Inside a spreader's greased gear box, one double gear takes the drive from the axle gear and turns it toward the vertical spinner shaft. Please design it; we build 20,000 boxes a year.

Measure along its axis from the point where that axis crosses the spinner shaft's.

- It runs on a fixed 6 mm steel pin.
- The housing limits it between an 8.4 mm round land at 7.3 mm and a boss at 21.6 mm.
- Input: an acetal spur gear, 52 teeth, module 1.5, profile shift -0.35, centre distance 47.25 mm, teeth from 14.2 to 21.2 mm.
- Output: an acetal mitre, 16 teeth, module 1.5, at 90 degrees, 1:1.

The step-up must be between 4.5 and 5. Torque is 0.42 N m at about 630 rpm.

Eleven teeth on the pinion give 52:11, or 4.73. So few teeth would be undercut, so I shift the profile by +0.35; the axle gear's -0.35 keeps the centre distance at 47.25 mm.

Both mating gears are acetal, so I mould this one in nylon 6, because unlike plastics wear better together. Pinion and mitre are one piece, which saves a joint that would have to carry the torque. The pinion's 8 mm face covers the axle gear's 7 mm with a little over at each end. Tooth load is 0.42 N m / 8.25 mm, or 51 N, about 16 MPa at the root.

The gear runs from 7.5 to 21.4 mm, which leaves 0.4 mm of end play. The bore is 6.2 mm at its middle and opens slightly toward both ends for draft. The mould feeds it at the mitre's toe, outside the ring that rubs on the land.

The part in CadQuery (millimetres):

```python
"""Cluster gear."""

from math import acos, cos, degrees, pi, radians, sin, tan
import cadquery as cq

MODULE = 1.5
PINION_TEETH = 11
MITRE_TEETH = 16
FACE = 8
SHIFT = 0.35
BACKLASH = 0.3
LAY_D = 6
MITRE_TOE = 7.5
MITRE_HEEL = 13.4
MITRE_D = 25.6


def polar(r, angle):
    return r * cos(radians(angle)), r * sin(radians(angle))


def post(d, z0, z1, draft=1):
    end_r = d / 2 - abs(z1 - z0) * tan(radians(draft))
    return (
        cq.Workplane("XZ")
        .polyline([(0, z0), (d / 2, z0), (end_r, z1), (0, z1)])
        .close()
        .revolve(360, (0, 0, 0), (0, 1, 0))
    )


def gear_outline(teeth, shift=0, cone=0):
    """20 degree involute teeth with a gap on the x axis; a mitre's are those of its back cone, carried to its heel."""
    slant = cos(radians(cone))
    middle = MODULE * teeth / 2 / slant
    base, tip, root = middle * cos(radians(20)), middle + (1 + shift) * MODULE, middle - (1.25 - shift) * MODULE
    thick = pi * MODULE / 2 + 2 * shift * MODULE * tan(radians(20)) - BACKLASH / 2

    def involute(r):
        return tan(acos(base / r)) - acos(base / r)

    def half(r):
        angle = thick / (2 * middle) + involute(middle)
        return degrees(angle - involute(r) if r >= base else angle + 0.2 / r) / slant

    def at(r, a):
        return polar(MITRE_HEEL * r / (2 * middle - r) if cone else r, a)

    flank = (base + tip) / 2
    gear = cq.Workplane("XY", origin=(0, 0, MITRE_HEEL))
    for k in range(teeth):
        a = 360 / teeth * (k + 0.5)
        start = at(root, a - half(root))
        gear = gear.lineTo(*start) if k else gear.moveTo(*start)
        gear = (
            gear.lineTo(*at(base, a - half(base)))
            .threePointArc(at(flank, a - half(flank)), at(tip, a - half(tip)))
            .lineTo(*at(tip, a + half(tip)))
            .threePointArc(at(flank, a + half(flank)), at(base, a + half(base)))
            .lineTo(*at(root, a + half(root)))
        )
    return gear.close()


def mitre():
    heel = gear_outline(MITRE_TEETH, cone=45).val()
    toe = heel.scale(MITRE_TOE / MITRE_HEEL)
    teeth = cq.Workplane(obj=cq.Solid.makeLoft([toe, heel], True))
    return teeth.intersect(post(MITRE_D, MITRE_HEEL, MITRE_TOE))


pinion = gear_outline(PINION_TEETH, SHIFT).extrude(FACE).rotate((0, 0, 0), (0, 0, 1), 90)
cluster = mitre().union(pinion)
for end in (MITRE_TOE, MITRE_HEEL + FACE):
    cluster = cluster.cut(post(LAY_D + 0.2, MITRE_HEEL, end, -0.6))

result = cluster
```
